Job: the centre bead of a coloured string that holds a spinning blade away from the hooks. The other pieces of the string take up 52 mm of leader. The whole must come to between 67 and 75 mm, and this one bead has to supply the difference.

It is threaded on a 0.5 mm leader between two faceted beads. Each of those turns a flat hexagonal end towards it, 2.8 mm across flats and square to the leader, with a 1.4 mm bore. A knock on the blade can press the string together with 10 N.

Anglers should see a glowing colour in murky water, and we change that colour often. All the plastic beads of a rig share an allowance of 3 g, and the other seven use 2 g. We need 50,000 a year.

The string lacks 15 to 23 mm, so I make the bead 19 mm long. Acrylic, injection moulded, gives a clear tinted colour that changes with the resin, and the bead weighs about 0.4 g.

Its side is a single arc, from 6 mm diameter in the middle to 2.8 mm at the ends. The ends match the neighbours' flats, and 10 N over that ring is only about 2 MPa. The 6 mm middle keeps the thickest wall to 2.4 mm, which limits sink marks and cooling time.

The mould parts at the widest place and opens along the bore, so the arc gives draft on both halves. A single pin through 19 mm would be slender, so two pins meet in the middle. Each tapers 0.5°, and the bore narrows from 1.4 to 1.23 mm, still 0.7 mm wider than the leader.

CAD program (OpenSCAD, mm):

```openscad
// Oval bead.

$fn = 96;

OVAL_D = 6;
OVAL_L = 19;
OVAL_END_D = 2.8;
BORE = 1.4;
BORE_DRAFT = 0.5;

ARC_STEPS = 48;
eps = 0.01;

// Drafted from both ends to the middle.
module bead_bore(length) {
    middle_r = BORE / 2 - length / 2 * tan(BORE_DRAFT);
    rotate_extrude()
        polygon([
            [0, -length / 2 - eps],
            [BORE / 2, -length / 2 - eps],
            [BORE / 2, -length / 2],
            [middle_r, 0],
            [BORE / 2, length / 2],
            [BORE / 2, length / 2 + eps],
            [0, length / 2 + eps]
        ]);
}

module bead() {
    // The side is an arc through both end rims and the widest point.
    bulge = (OVAL_D - OVAL_END_D) / 2;
    arc_r = (pow(OVAL_L / 2, 2) + pow(bulge, 2)) / (2 * bulge);
    arc_x = OVAL_D / 2 - arc_r;
    arc_a = asin(OVAL_L / 2 / arc_r);

    difference() {
        rotate_extrude()
            polygon(concat(
                [[0, -OVAL_L / 2]],
                [for (i = [0 : ARC_STEPS])
                    let (a = arc_a * (2 * i / ARC_STEPS - 1))
                    [arc_x + arc_r * cos(a), arc_r * sin(a)]],
                [[0, OVAL_L / 2]]
            ));
        bead_bore(OVAL_L);
    }
}

bead();
```
